Close the front of a control box on a hanging glass lifter and carry its controls. Datum: the middle of the box, level with the finished front; y is up.

The box is 222 mm wide and reaches from y = 108 to -108. Its rim is level down to y = -54 and then falls back by 30°. M4 threads wait at x = ±104, y = 101, 28.5 and -44, at (0, 101), and at x = ±104, 8 and 56 mm down the slope. The rim's lips are 13 mm wide; the left one is notched round a point at x = -86.5, 40 mm down the slope.

To be carried: three buttons and an alarm with M19 barrels and 23.5 mm collars, a vacuum switch (case 24 x 24, face 27 x 27) and a charge meter (case 42 x 20, face 46 x 24). The operator stands in front, with gloves on, and the front gets knocked. 300 a year, indoors.

The rim asks for a plate with one bend, so I laser-cut 1.5 mm steel and fold it once by 30°. All the controls go on the sloping strip, where they stay behind the level face and are less exposed to knocks. With no seam at the bend, water running down the front can't enter there.

The strip is 66 mm long. The four round controls stand in a row 40 mm below the bend, in 19.4 mm holes. Their pitch of 36.5 mm leaves 13 mm between collars for a gloved finger, and the first one falls on the lip's notch.

Switch and meter go one above the other at the right, 3 mm apart, with their cases clear of the lip. Their openings are 0.6 mm larger than the cases, which snap in from the front.

Eleven 4.5 mm holes take the M4 screws. The outer corners are rounded to 3 mm, since hands and glass come near them.

The model, in build123d:

```python
"""Cover."""

import math
from build123d import *

SHEET, BEND_R = 1.5, 1.5
CORNER = SHEET + BEND_R
BOX_W, BOX_H, BOX_DEPTH = 222, 216, 98
CREASE_Y, SLOPE, STRIP, COVER_R = -54, 30, 66, 3
SCREW_X, SCREW_ROWS, STRIP_ROWS = 104, (101, 28.5, -44), (-8, -56)
FACE_SCREWS = [(side * SCREW_X, y) for side in (-1, 1) for y in SCREW_ROWS] + [(0, SCREW_ROWS[0])]
STRIP_SCREWS = [(side * SCREW_X, y) for side in (-1, 1) for y in STRIP_ROWS]
M4_CLEAR = 4.5
CONTROL_X, CONTROL_PITCH, CONTROL_Y = -86.5, 36.5, -40
CONTROLS = [(CONTROL_X + k * CONTROL_PITCH, CONTROL_Y) for k in range(4)]
CONTROL_HOLE = 19.4
SWITCH_AT = (77, -19.5)
SWITCH_CASE = (24, 24)
METER_AT = (74.5, -48)
METER_CASE = (42, 20)
CUTOUT_PLAY = 0.6
PANEL = Pos(0, CREASE_Y, BOX_DEPTH) * Rot(SLOPE, 0, 0)
CUT = Mode.SUBTRACT


def rounded(plane, *corners):
    """A sketch through corners (u, v) or (u, v, radius)."""
    with BuildSketch(plane) as section:
        Polygon(*[c[:2] for c in corners], align=None)
        for u, v, radius in (c for c in corners if len(c) == 3):
            fillet(section.vertices().sort_by_distance((u, v, 0))[0], radius)
    return section.sketch


def cutouts():
    """The openings of the control strip."""
    with BuildSketch() as openings:
        with Locations(*CONTROLS):
            Circle(CONTROL_HOLE / 2)
        for at, (w, h) in ((SWITCH_AT, SWITCH_CASE), (METER_AT, METER_CASE)):
            with Locations(at):
                Rectangle(w + CUTOUT_PLAY, h + CUTOUT_PLAY)
        with Locations(*STRIP_SCREWS):
            Circle(M4_CLEAR / 2)
    return openings.sketch


slope = math.radians(SLOPE)
tip = Vector(CREASE_Y - STRIP * math.cos(slope), -STRIP * math.sin(slope))
under = tip + Vector(math.sin(slope), -math.cos(slope)) * SHEET
with BuildPart() as cover:
    section = rounded(Plane.YZ, (BOX_H / 2, 0), (CREASE_Y, 0, CORNER), (tip.X, tip.Y), (under.X, under.Y),
                      (CREASE_Y + SHEET * math.tan(slope / 2), -SHEET, BEND_R), (BOX_H / 2, -SHEET))
    extrude(section, amount=BOX_W / 2, both=True)
    fillet(cover.edges().filter_by(GeomType.LINE).filter_by(lambda edge: math.isclose(edge.length, SHEET)), COVER_R)
    with Locations(*FACE_SCREWS):
        Hole(M4_CLEAR / 2)
    extrude(Pos(0, 0, -BOX_DEPTH) * PANEL * cutouts(), amount=CORNER, both=True, mode=CUT)

result = cover.part
```
